A small motor turns a rack of sample tubes end over end. Users lower the rack into two open bearings, and it must mesh as it lands. We need the part that drives and carries one end. Distances run outward from the rack's end face.
- Rack end: acrylic, 40 x 40 mm, with a central M4 thread 9.6 mm deep and a hole 3 mm in diameter and 3 mm deep, 7.5 mm off the axis.
- Pinion: nylon, module 0.8, 20°, 16 teeth, centres 17.6 mm apart, from 1.0 to 4.2 mm.
- Seat: nylon, 20.5 mm wide, its floor 10.05 mm below the axis, from 4.8 mm to a thrust face at 8.4 mm. The rack has 0.4 mm of end play each way.
- A tilted rack must lift out without locking on the pinion.
- 20 rpm; in a jam the motor stalls at 350 N mm on the rack.
- Washed in mild detergent, 4 to 37 °C.
- Yearly need: 2,000.

Centres of 17.6 mm and a 16-tooth pinion of module 0.8 call for 28 teeth, 24 mm across the tips. Teeth, journal and peg are one acetal moulding. Acetal runs dry on nylon and takes up little water when washed.

The teeth are 4 mm wide and stop 0.8 mm short of the bearing, twice the end play on that side. The pinion's tips reach to 17.6 - 7.2 = 10.4 mm from the axis. The 20.1 mm journal has a radius of 10.05 mm, so a tilted rack slides out over them.

A jam puts 350 / 11.2 = 31 N on the teeth. One tooth may carry it alone 1.2 mm above its root: 6 x 31 x 1.2 / (2.6 x 1.36²) = 46 MPa, below acetal's yield of about 65 MPa.

The 2.9 mm peg carries torque into the rack. A 14 mm hollow sinks the M4 cap screw and its lock washer 0.5 mm below the journal's end, clear of the thrust face, and leaves walls about 3 mm thick.

The model, in CadQuery:

```python
"""Gearwheel. Its journal is just smaller than the teeth's roots, so that it slides over the pinion's tips when the rack is tilted."""

from math import acos, cos, pi, radians, sin, tan
import cadquery as cq

PEG_D, PEG_Y, PEG_DEPTH = 3, -7.5, 3
STUB_L, STUB_WEB = 8, 3  # gearwheel and journal
SCREW_HOLE = 4.3
DRIVE_SEAT = 20.5
PLAY = 0.4
HOLLOW_D = 14
MODULE = 0.8
WHEEL_TEETH = 28
BACKLASH = 0.2
WHEEL_FACE = 4


def gear_outline(teeth):
    """Involute spur gear of 20 degrees, with a tooth on +x."""
    pitch, pressure = MODULE * teeth / 2, radians(20)
    base, root, tip = pitch * cos(pressure), pitch - 1.25 * MODULE, pitch + MODULE

    def flank(r, side, turn):
        roll = acos(min(base / r, 1))
        angle = (pi * MODULE - BACKLASH) / (4 * pitch) + tan(pressure) - pressure - tan(roll) + roll
        return r * cos(turn + side * angle), r * sin(turn + side * angle)

    step = 2 * pi / teeth
    gear = cq.Workplane("XY").moveTo(*flank(root, -1, 0))
    for i in range(teeth):
        turn = i * step
        gap = turn + step / 2
        gear = (
            gear.lineTo(*flank(base, -1, turn))
            .threePointArc(flank(pitch, -1, turn), flank(tip, -1, turn))
            .lineTo(*flank(tip, 1, turn))
            .threePointArc(flank(pitch, 1, turn), flank(base, 1, turn))
            .lineTo(*flank(root, 1, turn))
            .threePointArc((root * cos(gap), root * sin(gap)), flank(root, -1, turn + step))
        )
    return gear.close()


wheel = (
    gear_outline(WHEEL_TEETH)
    .extrude(WHEEL_FACE)
    .union(
        cq.Workplane("XY", origin=(0, 0, WHEEL_FACE))
        .circle((DRIVE_SEAT - PLAY) / 2)  # stepped down from the teeth's tips
        .extrude(STUB_L - WHEEL_FACE)
    )
    .faces(">Z")
    .edges()
    .chamfer(0.5)
)

hollow = cq.Solid.makeCone(
    HOLLOW_D / 2, HOLLOW_D / 2 + 0.1, STUB_L - STUB_WEB, pnt=cq.Vector(0, 0, STUB_WEB)
)
screw_hole = cq.Workplane("XY").circle(SCREW_HOLE / 2).extrude(STUB_L)
peg = cq.Workplane("XY").center(0, PEG_Y).circle(PEG_D / 2 - 0.05).extrude(-(PEG_DEPTH - 0.5))

result = wheel.cut(cq.Workplane(obj=hollow)).cut(screw_hole).union(peg)
```
